A flat gasket is wanted between a vacuum pump's iron body and its aluminium oil casing. Coordinates are in mm from the centre of the gas opening, y back and z up.

- Gas opening: 76 × 108, corners R 10, up to 0.06 MPa inside.
- Joint face: y −67 to 95, z −79 to 91.
- Four M8 studs at y −57 and 84, z −63 and 77, each pulling about 12.5 kN.
- Oil grooves, 4 wide, in the body's face only; the gasket closes them. Feed: (56, −63) to (56, 7). Return: (−50, 9), (−50, 55), (−36, 69), (−16, 69), (21, 76).
- Oil crosses from the casing at (56, −63) and (−50, 9), through holes of up to 6 mm.

The grooves can be under vacuum, so no air or gas may leak into them. Oil is at 75 °C. The gasket is hung on the studs before the casing goes on. 3,000 a year.

Four corner studs have to press a joint 162 × 170 mm, and the gas pushes back with only 0.06 × 76 × 108 = about 500 N. The difficulty is pressure on the gasket between the studs. A sheet over the whole face would get under 3 MPa from the studs' 50 kN.

So the gasket is cut down to lands, mostly 4 mm wide, round the gas opening and along both sides of the oil grooves. About 4,500 mm² is left under pressure, which gives 50,000 / 4,500 = 11 MPa on average. Over the grooves the strip is at least 12 mm wide and forms their lid, with 6 mm holes only where oil crosses.

A 4 mm arm runs to an eye round each stud. The arms keep the gasket in one piece, and the eyes hang it in place.

The material is 1 mm aramid fibre sheet bound with NBR, soft enough to bed where the clamping is weakest. A steel-rule die cuts it, and inside corners are rounded to 1.5 mm.

The part in OpenSCAD (millimetres):

```openscad
// Casing gasket. Narrow lands round the plenum and the oil ways, so that four studs press all of it; an arm leads to each stud.
// The plenum is the gas opening. The part's x is the brief's y, and its y is the brief's z.
// The opening's centre, the brief's datum, is at (-14, -7) in the finished part and at (182, -7) in the constants below.

$fn = 96;

GASKET = 1;
GASKET_GAP = 0.9;
PAD_Z = 84;
FLANGE_YS = [115, 277];
STUDS = [for (y = [125, 266], z = [-70, 70]) [y, z]];
PORT = [-26, 166];
PLENUM_Y = 182;
PLENUM_Z = -7;
PLENUM_SIZE = [76, 108];
// oil ways
FEED_WAY = [[238, -70], [238, 0]];
RETURN_WAY = [[132, 2], [132, 48], [146, 62], [PORT[1], 62]];
WAY_W = 4;
// the casing's gasket
GASKET_LAND = 4;
GASKET_EYE = 16;
GASKET_R = 1.5;
INLET = [-37, 188];
INLET_Z = PAD_Z + GASKET_GAP;
NECK_Y = 15;
NECK_Z = 32;
NIPPLE_L = 13;
DISC_T = 0.8;
STEM_L = 30;
DISC_TRAVEL = 6;
FACING_T = 1;
FACING_SQUEEZE = 0.1;
DISC_Z = INLET_Z + NECK_Z - NIPPLE_L + FACING_SQUEEZE - FACING_T - DISC_T;
GUIDE = [INLET[0], INLET[1] + NECK_Y];
GUIDE_Z = DISC_Z - STEM_L - DISC_TRAVEL;
DRAIN_WAY = [RETURN_WAY[3], [GUIDE[1], GUIDE_Z + 3]];  // the return groove's last leg, which ends at (21, 76) in the brief

JOINT_Y = (FLANGE_YS[0] + FLANGE_YS[1]) / 2;

plenum = [PLENUM_Y, PLENUM_Z];

// Sketches oil ways through the points of each line.
module ways(lines, width = WAY_W) {
    for (line = lines, i = [0 : len(line) - 2])
        hull()
            for (p = [line[i], line[i + 1]])
                translate(p) circle(d = width);
}

module rounded_rectangle(size, r) {
    offset(r = r) square([size[0] - 2 * r, size[1] - 2 * r], center = true);
}

module holes(places, d) {
    for (p = places)
        translate(p) circle(d = d);
}

module lands() {
    offset(r = WAY_W / 2 + GASKET_LAND)
        polygon(concat([plenum], RETURN_WAY));
    ways([FEED_WAY, DRAIN_WAY], width = WAY_W + 2 * GASKET_LAND);
    ways([for (stud = STUDS) [plenum, stud]], width = GASKET_LAND);
    for (p = concat(STUDS, FEED_WAY))
        translate(p) circle(d = GASKET_EYE);
    translate(plenum)
        rounded_rectangle([for (size = PLENUM_SIZE) size + 2 * GASKET_LAND], 10 + GASKET_LAND);
}

linear_extrude(GASKET)
    translate([-JOINT_Y, 0])
        difference() {
            // rounds the inside corners
            offset(r = -GASKET_R) offset(r = GASKET_R) lands();
            translate(plenum) rounded_rectangle(PLENUM_SIZE, 10);
            holes(STUDS, 9);
            holes([FEED_WAY[0], RETURN_WAY[0]], 6);
        }
```
